- Closes the open bore in the side of a robot's wrist, behind which lies the bare steel face of a reducer
- Bore: 80 mm across, in the middle of a round recess 194 mm across and 12 mm deep
- The recess floor is milled flat and has four M5 threads on a 62 mm radius, evenly spaced
- Round them stand eighteen M10 cap screws on an 86 mm radius, with heads 16 mm across; they must stay reachable with the cover in place
- Nothing may stand out of the recess, since the wrist passes close to workpieces
- Load: none but water jets and knocks; IP65
- 800 a year

A flat disc is enough here, since the seat is already milled flat. The ring of M10 heads begins at radius 86 − 8 = 78 mm, so I make the disc 150 mm across. It stops 3 mm short of the heads, and every screw can be turned with the cover on. That still gives a 35 mm wide land round the bore for sealant, with the M5 screws well inside it.

At 3 mm thick, plus 5 mm for a cap screw's head, the stack is 8 mm high and stays below the rim of the 12 mm recess. 5052 sheet doesn't rust under water jets and takes paint. The outline and the four 5.5 mm holes come from one laser cut, with nothing to machine after it.

CAD program (FreeCAD, mm):

```python
"""Cheek cap."""

import math
import FreeCAD as App
import Part
from FreeCAD import Vector

CLEARANCE = {3: 3.2, 4: 4.5, 5: 5.5, 6: 6.6, 8: 9, 10: 11, 12: 13.5, 16: 17.5, 20: 22}


def polar(radius, angle):
    return radius * math.cos(math.radians(angle)), radius * math.sin(math.radians(angle))


def ring(radius, count, start=None):
    """Evenly spaced spots; they straddle the X axis unless a start is given."""
    return [polar(radius, (180 / count if start is None else start) + k * 360 / count) for k in range(count)]


LID = 3
CAP_D, CAP_BOLTS = 150, ring(62, 4)

cap = Part.makeCylinder(CAP_D / 2, LID)
holes = [Part.makeCylinder(CLEARANCE[5] / 2, LID + 2, Vector(x, y, -1)) for x, y in CAP_BOLTS]

result = cap.cut(holes)
Part.show(result)
```
